The robot's stand and the phantom table next to it have to act as one frame, or the arm will rock the stand and lose its place over the phantom. Two ties join them near the floor, 100 mm up. This is the third, at 770 mm.

Between the stand's side and the table's post there is a gap of 120 mm. An M10 x 220 bolt comes from inside the stand, through 82 mm of timber, and ends in a threaded insert in the post. The post's face is 70 mm wide. The arm's peak moment is 157 N m; assume the ties carry all of it. Customers part the two pieces to get them through a door. One a set, 30 sets a year.

High and low ties are 670 mm apart, so 157 N m becomes 157 / 0.67 = 234 N here, push or pull. The bolt takes the pull. The tie only has to keep the gap at 120 mm and take the push.

A block of pine does that: 44 mm square, sawn square to 120 mm, with a 12 mm hole along its middle. The push alone presses its ends with about 0.13 N/mm², so the bolt can be tightened well beyond it without crushing the wood.

The square section gives flat, wide ends that keep stand and table parallel, and fits on the post's 70 mm face with margin. The hole is 2 mm wider than the bolt, so the insert is easy to find when the two pieces are brought together. After the 82 mm wall, the tie and a washer, 15.5 mm of bolt is left for the insert. One bolt out, and the tie comes away.

CAD program (FreeCAD, mm):

```python
"""High tie."""

import FreeCAD as App
import Part
from FreeCAD import Vector

CLEAR = {3: 3.4, 4: 4.5, 5: 5.5, 6: 6.6, 8: 9, 10: 12}

LEG = 70
RAIL_W = 44
PLY = 12
STAND_Y = 173
STAND_SIDE = STAND_Y + LEG / 2
DESK_Y = (-960, -375)

TIE_INSERT = DESK_Y[1] + LEG / 2  # in the table
TIE_END = -STAND_SIDE - PLY  # outside the stand
length = TIE_END - TIE_INSERT

wood = Part.makeBox(length, RAIL_W, RAIL_W, Vector(0, -RAIL_W / 2, -RAIL_W / 2))
hole = Part.makeCylinder(CLEAR[10] / 2, 3 * LEG, Vector(length, 0, 0), Vector(-1, 0, 0))

result = wood.cut(hole)
Part.show(result)
```
